Motors hang shaft upward under the deck of a wafer spinning station, each from two hexagon pillars, 19 mm across flats with M6 threads in their ends, that stand 48 mm to either side of the shaft; this plate joins motor and pillars. The motor's face is 60 mm square with a 50 mm pilot and a 7 mm flange that has four 5.5 mm holes on a 70 mm circle. One motor drives a belt that runs square to the line of the pillars, pulls up to 190 N at the motor's peak of 3.6 N m and needs 3 mm of adjustment each way; another, with the same face, gives 4 N m through a coupling that has to be lined up. The place is dry, and 48 plates are wanted a year for both uses.

Both motors have the same face and both need to be shifted a little, so one plate serves them. It is milled from 6061, 116 x 68 x 10 mm, and anodised.

A 50 mm bore fits the motor's pilot and keeps the shaft in place; the plate's flat underside, against the motor's face, keeps it square. The four M5 threads go through the plate; a screw 16 mm long passes the 7 mm flange and fills 9 of the 10 mm without standing out on top.

The two pillar holes are slots of 12.6 x 6.6 mm along the belt. They let the whole plate slide 3 mm each way to tension the belt or line the coupling up, and then the M6 screws clamp it. The loads on them are small: the belt's 190 N is 95 N a screw, and 4 N m over 96 mm is 42 N. The plate reaches 10 mm past the pillars' axes, so it backs their end faces almost out to the corners.

The model, in CadQuery:

```python
"""Motor plate."""

import cadquery as cq

CLEAR = {3: 3.4, 4: 4.5, 5: 5.5, 6: 6.6, 8: 9, 10: 11, 12: 13.5, 16: 18}
PILOT = 50
SCREW = 5
SCREW_CIRCLE = 70
MOTOR_PLATE_T = 10
PILLARS = [(-48, 0), (48, 0)]
BELT_TAKE_UP = 6
MOTOR_PLATE = (116, 68)


def make_motor_plate():
    """It slides on its slots to tension the belt, or to line the coupling up."""
    return (
        cq.Workplane("XY")
        .box(*MOTOR_PLATE, MOTOR_PLATE_T, centered=(True, True, False))
        .edges("|Z")
        .fillet(8)
        .faces(">Z")
        .workplane(origin=(0, 0, MOTOR_PLATE_T))
        .hole(PILOT)
        .polarArray(SCREW_CIRCLE / 2, 45, 360, 4)
        .hole(SCREW)
        .pushPoints(PILLARS)
        .slot2D(CLEAR[6] + BELT_TAKE_UP, CLEAR[6], angle=90)
        .cutThruAll()
    )


result = make_motor_plate()
```
